- Floor of a demolition robot's slewing body. Datum: slew axis; x forward, y left.
- Below: the slew ring's plate, 856 mm across, with a nose that reaches forward to x = 580.
- Through the middle: an oil swivel, 160 × 120 mm, held at y = ±92 (M12).
- Slew gearbox: 130 mm pilot at x = −255, six M12 on R95; 29 kN at its teeth.
- Welded on top: cheeks at y = ±160, walls at y = ±225. The arm dips between the walls ahead of x = 610.
- Motor, M12: x = −196, −475; y = 240.5, 519.5.
- Tank, M12: x = −652, −148; y = −470, −245.
- Valves, M10: x = −112, 528; y = −445, −305.
- Covers, M10: (41.5, ±525), (−418.5, ±525), (300, ±490), (600, ±330), (−690, ±420), (−725, ±120).
- Cable grip: M20 ring at x = −895.
- Side covers' inner faces: y = ±560.

Nearly everything in the body bolts or welds to this floor, so I make it one flat plate and put every position into one cutting program. It is 20 mm S355, laser-cut. That thickness gives the M10 and M12 screws a full thread without nuts, which would be hard to reach once the body is built up, and gives the cable's M20 ring one diameter of thread.

The outline stays within y = ±552, 8 mm inside the covers. At the front a notch 442 mm wide lets the arm dip. At the rear a tongue, 200 mm wide at its root and 90 at its end, reaches out to the cable's ring.

The swivel's opening is 180 × 140 mm, 10 mm clear all round, since the head is held by its own bolts.

Welding would shift the gearbox's pilot, and with it the mesh of the teeth. That hole is therefore bored after welding, in a jig centred on the slew ring's seat. Cut at its finished 130 mm, it would leave nothing to bore, and the shift would stay: so the laser cuts it at 124 mm, which leaves 3 mm a side.

The part in CadQuery (millimetres):

```python
"""Deck."""

import math
import cadquery as cq

MODULE = 6
RING_TEETH = 102
PINION_TEETH = 17
PINION_X = -MODULE * (RING_TEETH - PINION_TEETH) / 2
SLEW_PILOT = 130
PILOT_STOCK = 3  # a side, left by the laser: the pilot is bored to size after welding
SLEW_CIRCLE = 95
SLEW_BOLTS = 6
TORQUE_BOLTS = 92
SWIVEL_HEAD = (160, 120, 100)
DECK_T = 20
SLOT_HALF = 215
RIM_T = 6
WALL_Y = SLOT_HALF + RIM_T
GUARD_X = (-602, 225)
SIDE_SCREW, CORNER_SCREWS, BUMPER_SCREWS = (230, 525), ((300, 490), (600, 330)), ((-690, 420), (-725, 120))
TONGUE, GRIP_X, GRIP_THREAD = (-934, 100, 45), -895, 20  # the deck reaches out under the inlet to a ring for the trailing cable's pulling grip: its end, and half its width at root and end
MOTOR_AT = (-75, 380, 991)
MOTOR_FEET = (121, 400)
MOTOR_TRACK = 279
TANK_X = (-630, -170)
TANK_Y = (-510, -205)
TANK_BOLT_IN = 40
VALVE_AT = (208, -375)
VALVE_BOLTS = (320, 70)


def sin(angle):
    return math.sin(math.radians(angle))


def cos(angle):
    return math.cos(math.radians(angle))


def ring(radius, count, start=0):
    return [(radius * cos(start + 360 * k / count), radius * sin(start + 360 * k / count)) for k in range(count)]


def both_sides(points):
    return [(x, side * y) for x, y in points for side in (1, -1)]


def corners(x, y):
    return both_sides([(x, y), (-x, y)])


def mirrored(*half):
    """A plate that is symmetric about the x axis, from one half's corners (x, y) and rounded corners (x, y, r)."""
    stations = [*half, *[(p[0], -p[1], *p[2:]) for p in reversed(half)]]
    plate = cq.Workplane("XY").polyline([s[:2] for s in stations]).close().extrude(DECK_T)
    for x, y, r in [s for s in stations if len(s) == 3]:
        plate = plate.edges(cq.selectors.NearestToPointSelector((x, y, DECK_T / 2))).fillet(r)
    return plate


MOUNTS = [(MOTOR_AT[0] - x, MOTOR_AT[1] + side * MOTOR_TRACK / 2) for x in MOTOR_FEET for side in (1, -1)]
TANK_BOLTS = [(x, y) for x in (TANK_X[0] - 22, TANK_X[1] + 22) for y in (TANK_Y[0] + TANK_BOLT_IN, TANK_Y[1] - TANK_BOLT_IN)]
VALVE_FEET = [(VALVE_AT[0] + x, VALVE_AT[1] + y) for x, y in corners(*VALVE_BOLTS)]
SLEW_HOLES = [(PINION_X + x, y) for x, y in ring(SLEW_CIRCLE, SLEW_BOLTS)]
SIDE_SCREWS = [(sum(GUARD_X) / 2 + side * SIDE_SCREW[0], SIDE_SCREW[1]) for side in (1, -1)]

swivel_opening = (
    cq.Workplane("XY")
    .rect(SWIVEL_HEAD[0] + 20, SWIVEL_HEAD[1] + 20)
    .extrude(DECK_T)
    .edges("|Z")
    .fillet(15)
)

deck = mirrored(
    (TONGUE[0], TONGUE[2], 35),
    (-783, TONGUE[1], 10),
    (-775, 215),
    (-742, 400, 150),
    (-640, 552, 100),
    (330, 552, 400),
    (520, 500, 200),
    (660, 372, 200),
    (712, WALL_Y),
    (610, WALL_Y),
).cut(swivel_opening)

result = (
    deck.faces(">Z")
    .workplane(origin=(0, 0, DECK_T))
    .pushPoints([(GRIP_X, 0)])
    .hole(GRIP_THREAD)
    .pushPoints([(PINION_X, 0)])
    .hole(SLEW_PILOT - 2 * PILOT_STOCK)
    .pushPoints([*MOUNTS, *TANK_BOLTS, *SLEW_HOLES, *ring(TORQUE_BOLTS, 2, 90)])
    .hole(12)
    .pushPoints([*VALVE_FEET, *both_sides([*SIDE_SCREWS, *CORNER_SCREWS, *BUMPER_SCREWS])])
    .hole(10)
)
```
